Inside the pressure tube of an underwater vehicle, this piece receives the screws of a round port cover that lies on the outside. Measured from the tube's axis, the bore it lies against has a nominal radius of 69 mm, though as extruded it is 136.5 to 139.5 mm across with ovality; the wall, nominally 1.7 mm thick at its thinnest under the cover, has a 20.5 mm port hole and, on a 29 mm circle round it, eight 3.4 mm holes of which the first lies along the tube, while the M3 screws end at 63 mm and the cover's 20 mm hub reaches in to 62 mm. The sea presses the cover home, so the threads carry only their tightening and 18 N in all when the inside stands 0.2 bar above the outside; 60 a year are put in by hand through the tube's open end, into dry air.

A tube wall is too thin to hold eight M3 threads, so a ring behind it does. One face is milled to the bore's nominal 69 mm radius, so that it follows the wall closely. It doesn't bear all over: the tube is used as extruded, and an oval one leaves gaps of up to 0.1 mm under the ring's middle or its sides. The screws are therefore tightened crosswise, a little at a time. The other is flat, 62 mm from the axis, and level with the end of the cover's hub.

That makes the ring 7 mm thick along its middle. At the two screws furthest out to the sides, 5.5 mm of thread is left, and the screw fills 4.5 mm of it, or one and a half diameters. In the tightest bore the ring sits about 0.8 mm further in and the screw fills only 3.7 mm, or 1.2 diameters, which still carries its tightening. All eight threads go right through, so no tap has to stop in a blind hole.

The ring is 40 mm across, which leaves 4 mm of metal outside the threads. Its 20.5 mm bore matches the port hole and clears the hub. I use 6061-T6, crowned and tapped in one setting and then faced from behind.

The part in CadQuery (millimetres):

```python
"""Port boss."""

from math import cos, radians, sin
import cadquery as cq


def circle_of(d, count, first=0):
    return [(d / 2 * cos(radians(first + 360 * i / count)), d / 2 * sin(radians(first + 360 * i / count))) for i in range(count)]


HULL_R = 73.5
TUBE_BORE_R = 69  # nominal; as extruded, the bore is 136.5 to 139.5 across with ovality
PORT_D = 40
PORT_SCREWS = circle_of(29, 8)
PORT_HOLE = 20.5
BOSS_BOTTOM = 62


def along_hull(r):
    """The hull's curve, as a long cylinder about x."""
    return cq.Workplane("YZ").circle(r).extrude(900, both=True)


def crowned_ring(outside, bore, bottom):
    """A ring that lies against the inside of a tube."""
    return (
        cq.Workplane("XY", origin=(0, 0, bottom))
        .circle(outside / 2)
        .circle(bore / 2)
        .extrude(HULL_R - bottom)
        .intersect(along_hull(TUBE_BORE_R))
    )


screw_holes = (
    cq.Workplane("XY", origin=(0, 0, BOSS_BOTTOM))
    .pushPoints(PORT_SCREWS)
    .circle(3 / 2)
    .extrude(HULL_R - BOSS_BOTTOM)
)

boss = crowned_ring(PORT_D, PORT_HOLE, BOSS_BOTTOM).cut(screw_holes)

result = boss
```
